Design the arm that turns a knee drive's torque into the push and pull of a rod inside a robot's left thigh. Datum: the drive's axis on its output face; x toward the rod's pin, z away from the drive.

- Output: a flange 79.9 mm across with eight M6 clearance holes on a 54 mm circle, the first 22.5 degrees from +x, and threads behind them; a 5 mm dowel at x 29. The arm may reach 1.5 mm over the flange.
- The rod's pin is 14 mm in diameter, parallel to the axis at x 58, and may not turn in the arm.
- The rod is 13 mm thick, has an eye 30 mm across round the pin, and lies from z 8.5 to 21.5. It leaves the pin on the −y side, between 21 and 161 degrees from +x, so near one end it crosses the hub.
- Peak torque 300 N m; the rod then carries up to 15.7 kN either way.
- Free depth: z 31.
- 50 a year.

The 15.7 kN rod load settles the shape. A single 9.5 mm cheek would hold the pin as a cantilever, with the load 11.75 mm from its middle. The edge pressure would be 6 × 184,000 / (14 × 9.5²) + 118, about 1,000 MPa, which no aluminium bears.

So the arm is a fork, milled from 7075-T6. A second cheek 7.5 mm thick stands beyond a 14 mm slot, which leaves 0.5 mm on each side of the rod. It takes 52% of the load: 8,200 / (14 × 7.5) = 78 MPa. The bridge between the cheeks stands on the +y side, where the rod never swings.

The rod crosses the hub only 0.5 mm above its face, so the eight M6 screws are countersunk. A 1.5 mm deep recess centres the crank on the flange.

Both pin holes are 13.96 mm for a press fit. They are reamed in one pass after the slot is cut: the cut lets the cheeks spring a little, and would take finished holes out of line.

The part in CadQuery (millimetres):

```python
"""Knee crank left. z runs from the drive's output face toward the rod. The fork's bridge stands on the side to which the rod never swings."""

import math
import cadquery as cq

PRESS = 0.04  # interference of pressed pins, hubs and bushes
LEAD_IN = 0.5
SEAT_LEAD_IN = 0.3
CLEARANCE = 6.6
HEAD = 2.24 * 6
SINK_UNDER = 0.15  # a countersunk head lies so far under its face

FACE = 20  # output face above the shoulder
LIP = 1.5  # a link reaches so far over the output flange
SEAL_BORE = 80
OUTPUT_COUNT, OUTPUT_CIRCLE = 8, 54
DOWEL_D, DOWEL_CIRCLE = 5, 58
CENTRE = 36  # hole through the link

KNEE_SEAT_X = 33
KNEE_CRANK, CRANK_HUB_R = 58, 43
CRANK_X = 5
CHEEK_X = (-16.5, -9)
ROD_PIN = 14
ROD_PIN_BORE = round(ROD_PIN - PRESS, 2)  # the needles run on the pins, so the holes carry the interference
ROD_EYE = 15
KNEE_HUB_X = KNEE_SEAT_X - FACE
CRANK_T = KNEE_HUB_X - CRANK_X


def belt(z, circles):
    """The outline that a belt takes anticlockwise round circles (u, v, r)."""
    normals = []
    for (u, v, r), (u2, v2, r2) in zip(circles, circles[1:] + circles[:1]):
        normals.append(math.atan2(v2 - v, u2 - u) - math.acos((r - r2) / math.hypot(u2 - u, v2 - v)))
    outline = cq.Workplane("XY", origin=(0, 0, z))
    for i, (u, v, r) in enumerate(circles):
        first = normals[i - 1]
        sweep = (normals[i] - first) % math.tau
        start, middle, end = [
            (u + r * math.cos(t), v + r * math.sin(t)) for t in (first, first + sweep / 2, first + sweep)
        ]
        outline = outline.lineTo(*start) if i else outline.moveTo(*start)
        outline = outline.threePointArc(middle, end)
    return outline.close()


def rim(radius):
    return lambda e: abs(e.radius() - radius) < 1e-4


tip, slot = (KNEE_HUB_X - x for x in CHEEK_X)
eye, bridge = (KNEE_CRANK, 0, ROD_EYE), (KNEE_CRANK - 11, 24, 11)

gap = cq.Workplane("XY").box(
    2 * KNEE_CRANK, ROD_EYE + 0.5 + 20, slot - CRANK_T, centered=False
).translate((0, -20, CRANK_T))
fork = belt(CRANK_T, [bridge, eye]).extrude(tip - CRANK_T).cut(gap)
seat = cq.Workplane("XY", origin=(0, 0, -LIP)).circle(SEAL_BORE / 2).extrude(LIP)

crank = (
    belt(-LIP, [(0, 0, CRANK_HUB_R), eye, bridge])
    .extrude(CRANK_T + LIP)
    .union(fork)
    .cut(seat)
)

# centre, dowel and rod pin
crank = (
    crank.copyWorkplane(cq.Workplane("XY"))
    .circle(CENTRE / 2)
    .moveTo(DOWEL_CIRCLE / 2, 0)
    .circle(DOWEL_D / 2)
    .moveTo(KNEE_CRANK, 0)
    .circle(ROD_PIN_BORE / 2)
    .cutThruAll()
)

# countersunk screws into the planet carrier
crank = (
    crank.copyWorkplane(cq.Workplane("XY", origin=(0, 0, CRANK_T)))
    .polarArray(OUTPUT_CIRCLE / 2, 180 / OUTPUT_COUNT, 360, OUTPUT_COUNT)
    .cskHole(CLEARANCE, HEAD + 2 * SINK_UNDER, 90)
)

crank = crank.faces("<Z").edges("%CIRCLE").filter(rim(SEAL_BORE / 2)).chamfer(SEAT_LEAD_IN)
crank = crank.faces("<Z").edges("%CIRCLE").filter(rim(ROD_PIN_BORE / 2)).chamfer(LEAD_IN)

result = crank
```
